- Floor and long walls of a control cabinet lying on a machine's deck.
- Datum: the middle of the floor's underside; x forward, heights upward.
- Two 2 mm end plates, 550 mm wide and 213 mm high, close the ends, 420 mm over both. A lid with a 16 mm skirt goes over the top.
- Equipment tray, on 9 mm spacers: four M5 screws pass through to the deck, at x ±175 and 240 to each side.
- Right wall: M25 glands at x -142, -104 and 100, 82 high.
- Left wall: M25 at x -130 and -20, 82 high, and at -130, -60, 50 and 110, 160 high; M16 at x 170 and an M5 pressed earth stud at x 30, both 82 high.
- Drains over deck holes at x -195, 200 to the right, and x 195, 200 to the left.
- Cables inside rise to 208 mm.
- Rain, dust; 20 a year.

Water must stay out at the bottom, so floor and both long walls are one sheet of 2 mm S235 with two bends. The long lower edges then have no seam. Only the end plates are welded, to a U that is open at both ends and easy to reach with a torch.

The U is 550 mm wide, 213 mm high and 416 mm long; the two end plates bring it to 420 mm. The bends have a 2 mm inner radius.

The tray's screws run through the floor into the deck, so the sheet doesn't carry the equipment and needs no ribs.

All openings are cut by laser before bending: 25.5 mm for M25, 16.5 mm for M16, 5.5 mm for the tray's screws and 5 mm for the stud. Two 6 mm drains in opposite corners drain the floor when the machine leans forward or back, as each lies 10 mm from an end plate. From the long walls they are 70 mm away, so a sideways lean leaves a puddle along the lower wall, 1.2 mm deep there for each degree. The tray stands 9 mm above the floor, and stays dry up to a sideways lean of 7°.

A lean toward a corner without a drain is worse: the puddle there can be 5.9 mm deep for each degree, and wets the tray before 2°. So the other two corners must get a 6 mm drain as well, at x -195, 200 to the left, and x 195, 200 to the right, each over a new hole in the deck. With four drains the tray stays dry up to 7° whichever way the machine leans.

The model, in CadQuery:

```python
"""Cabinet body."""

import cadquery as cq

CLEAR = {3: 3.4, 4: 4.5, 5: 5.5, 6: 6.6, 8: 9, 10: 11, 12: 13.5, 16: 17.5}  # ISO 273 medium
SHEET_T, SHEET_R = 2, 2
CABINET_L = 420
CABINET_W = 550
CABINET_H = 213
NEAR_GLANDS, FAR_GLAND_X, GLAND_Z = (-142, -104, 100), -130, 82
SENSOR_GLAND_X, INLET_X, BREATHER_X, SILENCER_X, TRAP_X, TRAP_Z = 170, -20, -130, -60, (50, 110), 160  # in the far wall
SMALL_GLAND_D = 16
GLAND_D = 25
DRAINS = [(-195, -200), (195, 200)]
DRAIN_D = 6
PANEL_SCREW = (175, 240)
EARTH_X = 30
EARTH_D = 5


def channel(length, width, height, thickness, radius):
    """A U with its web on z = 0 and its legs rising."""
    outer = (
        cq.Workplane("XY")
        .box(length, width, height, centered=(True, True, False))
        .edges("|X and <Z")
        .fillet(radius + thickness)
    )
    inner = (
        cq.Workplane("XY", origin=(0, 0, thickness))
        .box(length, width - 2 * thickness, height, centered=(True, True, False))
        .edges("|X and <Z")
        .fillet(radius)
    )
    return outer.cut(inner)


body = channel(CABINET_L - 2 * SHEET_T, CABINET_W, CABINET_H, SHEET_T, SHEET_R)

floor = cq.Workplane("XY")
body = (
    body.copyWorkplane(floor)
    .rarray(2 * PANEL_SCREW[0], 2 * PANEL_SCREW[1], 2, 2)
    .circle(CLEAR[5] / 2)
    .cutThruAll()
    .copyWorkplane(floor)
    .pushPoints(DRAINS)
    .circle(DRAIN_D / 2)
    .cutThruAll()
)

# XZ faces the near wall (-Y), so negative depths cut the far wall
middle = cq.Workplane("XZ")
far_glands = [(x, GLAND_Z) for x in (FAR_GLAND_X, INLET_X)]
far_glands += [(x, TRAP_Z) for x in (BREATHER_X, SILENCER_X, *TRAP_X)]
body = (
    body.copyWorkplane(middle)
    .pushPoints([(x, GLAND_Z) for x in NEAR_GLANDS])
    .circle((GLAND_D + 0.5) / 2)
    .cutBlind(CABINET_W)
    .copyWorkplane(middle)
    .pushPoints(far_glands)
    .circle((GLAND_D + 0.5) / 2)
    .cutBlind(-CABINET_W)
    .copyWorkplane(middle)
    .pushPoints([(SENSOR_GLAND_X, GLAND_Z)])
    .circle((SMALL_GLAND_D + 0.5) / 2)
    .cutBlind(-CABINET_W)
    .copyWorkplane(middle)
    .pushPoints([(EARTH_X, GLAND_Z)])
    .circle(EARTH_D / 2)
    .cutBlind(-CABINET_W)
)

result = body
```
